A rotary spline nut turns a robot's tool shaft and needs a belt pulley on its end, for up to 10 N m. Heights count from the nut's end face, which is 36 mm across and has four M4 threads, 8 mm deep, on a 30 mm circle. The 20 mm shaft slides and turns through the middle. The belt is HTD 5M, 20 mm wide, centred 8.5 mm above the face; it comes from an 18-tooth pulley with flanges, and the nut must turn 2.33 times slower. Fixed screw heads lie 4 mm below the face, another pulley turns 22 mm above it, and the bore around is 75 mm wide. In assembly the pulley slides endways into the belt's loop. One per robot, 1,000 robots a year.

The ratio asks for 18 x 2.33 = 42 teeth. Toothed bar in 6061 is sold ready cut, so the piece is turned, drilled and anodised, with no tooth cutting of its own. It measures 65.7 mm over the teeth, and with the belt on it about 69 mm, inside the 75 mm bore.

It is 23 mm high, from 3 mm below the nut's face to 20 mm above it. That clears the screw heads by 1 mm and the next pulley by 2 mm, and gives the belt 1.5 mm on each side. There are no flanges, because they would stop it from sliding into the loop; those on the motor's pulley guide the belt.

A 36 mm recess, 3 mm deep, centres it on the nut. The shaft passes through a 21 mm bore. The four screws are sunk 14.4 mm deep, so M4 x 12 reaches the threads. This leaves only 0.75 mm between counterbore and shaft bore, and 0.25 mm at the top edge, where the bore has a 0.5 mm chamfer: a thin wall that carries no load.

The part in build123d (millimetres):

```python
"""J4 nut pulley. z = 0 is its lower end, 3 mm below the nut's end face."""

import math
from typing import NamedTuple
from build123d import *

DOWN = (0, 0, -1)
PITCH = {3: 0.5, 4: 0.7, 5: 0.8, 6: 1, 8: 1.25, 10: 1.5, 12: 1.75, 16: 2}  # ISO metric coarse
CLEAR = {3: 3.4, 4: 4.5, 5: 5.5, 6: 6.6, 8: 9, 10: 11}  # ISO 273 medium
TAP_RUN_OUT = 3  # pitches drilled beyond a blind thread
REAM_RUN_OUT = 1  # drilled beyond a blind reamed hole
DRILL_POINT = math.tan(math.radians(31))  # length of a 118 degree point for each mm of radius
LEAD_IN = 0.5


class Drilling(NamedTuple):
    """A hole from its mouth. kind: plain, tap or ream. sink: (d, depth) of a counterbore, or (d,) of a countersink."""
    at: tuple
    d: float
    depth: float
    kind: str = "plain"
    along: tuple = DOWN
    blind: bool = False
    sink: tuple = ()


def pattern(points, *sizes, **options):
    return [Drilling(tuple(p), *sizes, **options) for p in points]


def polar(r, angle, z, x=0):
    return (x + r * math.cos(math.radians(angle)), r * math.sin(math.radians(angle)), z)


def bolt_circle(d, count, z, start=0, x=0):
    return [polar(d / 2, start + 360 * k / count, z, x) for k in range(count)]


SPLINE_NUT_D = 36
SPLINE_NUT_BOLTS = 30
BELT_PITCH = 5
BELT_LAND = 0.57
TOOTH_GAP_R, TOOTH_GAP_DEEP, TOOTH_FLARE, TOOTH_TIP_R = 1.55, 2.16, 6, 0.45  # the groove of an HTD 5M pulley
J4_TEETH = 42
J4_PULLEY_T = 23
PULLEY_RECESS = 3
PULLEY_BORE = 21
PULLEY_SINK_D = 7.5
PULLEY_GRIP = 5.6


def core_size(hole):
    """The drill for a hole: a tap's core size, a reamer's size less its stock."""
    if hole.kind == "ream":
        return round(hole.d) - (0.1 if hole.d < 13 else 0.25)
    return round(hole.d - PITCH[hole.d] if hole.kind == "tap" else hole.d, 2)


def drill_depth(hole):
    """How deep the drill's full diameter goes."""
    if not hole.blind:
        return hole.depth + 1
    return hole.depth + (TAP_RUN_OUT * PITCH[hole.d] if hole.kind == "tap" else REAM_RUN_OUT if hole.kind == "ream" else 0)


def drill(*patterns):
    """Cuts holes into the part that is being built. Threads are plain, at their major diameter."""
    cutters = []
    for hole in (hole for holes in patterns for hole in holes):
        r = hole.d / 2
        mouth = [(r, 0)]
        if len(hole.sink) == 2:
            mouth = [(hole.sink[0] / 2, 0), (hole.sink[0] / 2, hole.sink[1]), (r, hole.sink[1])]
        elif hole.sink:
            mouth = [(hole.sink[0] / 2, 0), (r, hole.sink[0] / 2 - r)]
        end = [(r, hole.depth), (0, hole.depth + r * DRILL_POINT * hole.blind)]
        if hole.blind and hole.kind != "plain":
            core, deep = core_size(hole) / 2, drill_depth(hole)
            end = [(r, hole.depth), (core, hole.depth), (core, deep), (0, deep + core * DRILL_POINT)]
        cutters.append(Plane(hole.at, z_dir=hole.along) * turned([(0, -0.3), (mouth[0][0], -0.3), *mouth, *end]))
    add(cutters, mode=Mode.SUBTRACT)


def turned(profile):
    """The solid that a closed outline (radius, z) sweeps about Z."""
    return Solid.revolve(Face(Wire.make_polygon([(r, 0, z) for r, z in profile])), 360, Axis.Z)


def stepped(steps, z, inside=False):
    """The outline (radius, z) of diameters (d, up to z) that follow each other from z, with a lead-in at both ends."""
    points = []
    for d, top in steps:
        points += [(d / 2, z), (d / 2, top)]
        z = top
    (r0, z0), (r1, z1), lead = points[0], points[-1], LEAD_IN if inside else -LEAD_IN
    return [(r0 + lead, z0), (r0, z0 + LEAD_IN), *points[1:-1], (r1, z1 - LEAD_IN), (r1 + lead, z1)]


def pitch_radius(teeth):
    return teeth * BELT_PITCH / (2 * math.pi)


def toothed_outline(teeth):
    """The section of an HTD 5M pulley: round-bottomed grooves with flared flanks and rounded tips."""
    tip = pitch_radius(teeth) - BELT_LAND
    root = tip - TOOTH_GAP_DEEP
    foot = Vector(polar(TOOTH_GAP_R, 90 + TOOTH_FLARE, 0, root + TOOTH_GAP_R))
    mouth = foot + Vector(polar(TOOTH_GAP_R, TOOTH_FLARE, 0))
    with BuildSketch() as gap:
        with BuildLine():
            ThreePointArc(foot, (root, 0), (foot.X, -foot.Y))
            Polyline((foot.X, -foot.Y), (mouth.X, -mouth.Y), mouth, foot)
        make_face()
    with BuildSketch() as outline:
        Circle(tip)
        with PolarLocations(0, teeth):
            add(gap.sketch, mode=Mode.SUBTRACT)
        fillet([v for v in outline.vertices() if abs(math.hypot(v.X, v.Y) - tip) < 0.01], TOOTH_TIP_R)
    return outline.face()


def nut_pulley_sizes(height, pilot, bolts):
    """Inside, and the holes for the nut's screws."""
    inside = stepped([(pilot, PULLEY_RECESS), (PULLEY_BORE, height)], 0, inside=True)
    deep = height - PULLEY_RECESS
    return inside, pattern(bolt_circle(bolts, 4, height, 45), CLEAR[4], deep, sink=(PULLEY_SINK_D, deep - PULLEY_GRIP))


teeth = J4_TEETH
height = J4_PULLEY_T
pilot = SPLINE_NUT_D
bolts = SPLINE_NUT_BOLTS

inside, bolt_holes = nut_pulley_sizes(height, pilot, bolts)
with BuildPart() as pulley:
    extrude(toothed_outline(teeth), amount=height)
    add(turned([(0, 0), *inside, (0, height)]), mode=Mode.SUBTRACT)
    drill(bolt_holes)

result = pulley.part
```
